A drone's arm folds by hand on an upright, hardened 5 mm pin. The pin passes through an 11 mm thick aluminium tongue with a 7 mm hole, which needs a bearing at each end: 600 a year. The tongue sits between two aluminium ears 13.3 mm apart, and a wave washer, 10 mm across, takes 0.7 mm of that above it. In flight a clamped joint carries the arm and the hinge must stay unloaded, although the pin may stand up to 0.11 mm out of place. Unlocked, the arm hangs on the hinge with about 4 N m and turns up to 120°, in dust and drizzle, with a little grease.

The movement is slow and rare but gritty, and the load sits on the edges: 4 N m over 12.6 mm is about 320 N at each end. Phosphor bronze stands that against a hardened pin, and a bush this small is turned and bored in one chucking, so bore and flange run true.

I bore it 5.25 mm. Pressing it in closes the bore by about 0.014 mm, so both bushes are reamed back to 5.25 mm in the tongue. That gives 0.125 mm of play to each side, just more than the 0.11 mm by which the pin may be off, so the clamped joint closes before the pin bears. The price is an arm that droops about 1° when unlocked.

The body is 7.03 mm for a press fit, with a reduced lead-in, and 5 mm long, so two leave 1 mm between them in the tongue. A 10 mm flange, 0.8 mm thick, carries the arm's weight on the ear and gives the wave washer a bronze face to rub on. Two flanges fill the gap: 13.3 − 0.7 − 11 = 1.6 mm.

The part in OpenSCAD (millimetres):

```openscad
// Pivot bush.

$fn = 96;

PIVOT_D = 5;
PIVOT_PLAY = 0.25;
BUSH_D = 7;
BUSH_L = 5;
BUSH_FLANGE = [10, 0.8];

BUSH_OUTSIDE = [
    [BUSH_D - 0.4, -BUSH_L],
    [BUSH_D + 0.03, 0.4 - BUSH_L],
    [BUSH_D + 0.03, 0],
    [BUSH_FLANGE[0], 0],
    BUSH_FLANGE
];

// Revolves a half section of [diameter, place along the axis].
module turned(profile) {
    rotate_extrude()
        polygon([for (p = profile) [p[0] / 2, p[1]]]);
}

turned(concat(
    [[PIVOT_D + PIVOT_PLAY, -BUSH_L]],
    BUSH_OUTSIDE,
    [[PIVOT_D + PIVOT_PLAY, BUSH_FLANGE[1]]]
));
```
